Behind the front glass of a sewer camera sits a ring that presses the glass forward on to its O-ring. Design that ring.

Datum: the rear face of the glass; distances run backward.

- Glass: 22 mm across, 3 mm thick.
- The aluminium bezel has an M24 x 1 thread from 1 to 5 mm. A circuit board with a 25 mm opening lies on the bezel at 5 mm.
- The lens, 14 mm across, reaches through the ring.
- Water at 5 m depth pushes the glass back with about 14 N, on top of the O-ring's squeeze.
- Twelve bright LEDs shine close by; stray light must not bounce into the lens.
- It is fitted from behind and must come out again to change the glass.
- 150 a year.

The bezel's thread ends 5 mm behind the glass, so the ring is 5 mm long: 4 mm of M24 x 1 thread, then a plain nose 1 mm long and 21.5 mm across that presses on the glass inside its 22 mm edge. The bore is 16 mm, 1 mm clear of the lens all round.

A hexagon or slot for a driver would have to stand up or cut through the thin ring. Two blind holes for a pin spanner, 1.5 mm wide and 2 mm deep on a 19.5 mm circle, take neither height nor light. They leave 1 mm of metal to the bore. The ring as drawn lacks them, so it can't yet be screwed in or out: the program starts them at the rear face, z = 0, and cuts backward into air. They must start at z = 2, so that the cut ends at the rear face.

Free-cutting brass turns cleanly at this size and runs well in a fine aluminium thread that will be opened again. Bare brass would reflect the LEDs, so the ring is painted black, with the thread masked. The water's 14 N is nothing to four turns of M24.

The part in build123d (millimetres):

```python
"""Window retainer. z = 0 is its rear face, where the spanner holes belong; +z points forward, to the glass at z = 5."""

from math import cos, radians, sin
from build123d import *

WINDOW_D = 22
RETAINER_THREAD, RETAINER_L, RETAINER_BORE, RETAINER_PIN_PCD, RETAINER_PIN_D, RETAINER_PIN_H = 24, 5, 16, 19.5, 1.5, 2  # M24 x 1
RETAINER_OUTSIDE = [(RETAINER_THREAD, 0, 0.6), (RETAINER_THREAD, RETAINER_L - 1, 0.6), (WINDOW_D - 0.5, RETAINER_L - 1), (WINDOW_D - 0.5, RETAINER_L)]


def circle_of(pcd, count, start=0):
    return [(pcd / 2 * cos(radians(start + 360 * k / count)), pcd / 2 * sin(radians(start + 360 * k / count))) for k in range(count)]


def section(outside, inside=None):
    """Half section of a turned piece about z. A corner is (diameter, z); a third number is its chamfer or, if negative, its radius."""
    inside = inside or [(0, outside[0][1]), (0, outside[-1][1])]
    corners = outside + inside[::-1]
    with BuildSketch(Plane.XZ, mode=Mode.PRIVATE) as half:
        with BuildLine():
            Polyline([(c[0] / 2, c[1]) for c in corners], close=True)
        make_face()
        for d, z, size in (c for c in corners if len(c) == 3):
            corner = half.vertices().sort_by_distance((d / 2, z, 0))[0]
            chamfer(corner, size) if size > 0 else fillet(corner, -size)
    return half.sketch


with BuildPart() as retainer:
    revolve(section(RETAINER_OUTSIDE, [(RETAINER_BORE, 0), (RETAINER_BORE, RETAINER_L)]), Axis.Z)
    with Locations(circle_of(RETAINER_PIN_PCD, 2)):
        Hole(RETAINER_PIN_D / 2, RETAINER_PIN_H)

result = retainer.part
```
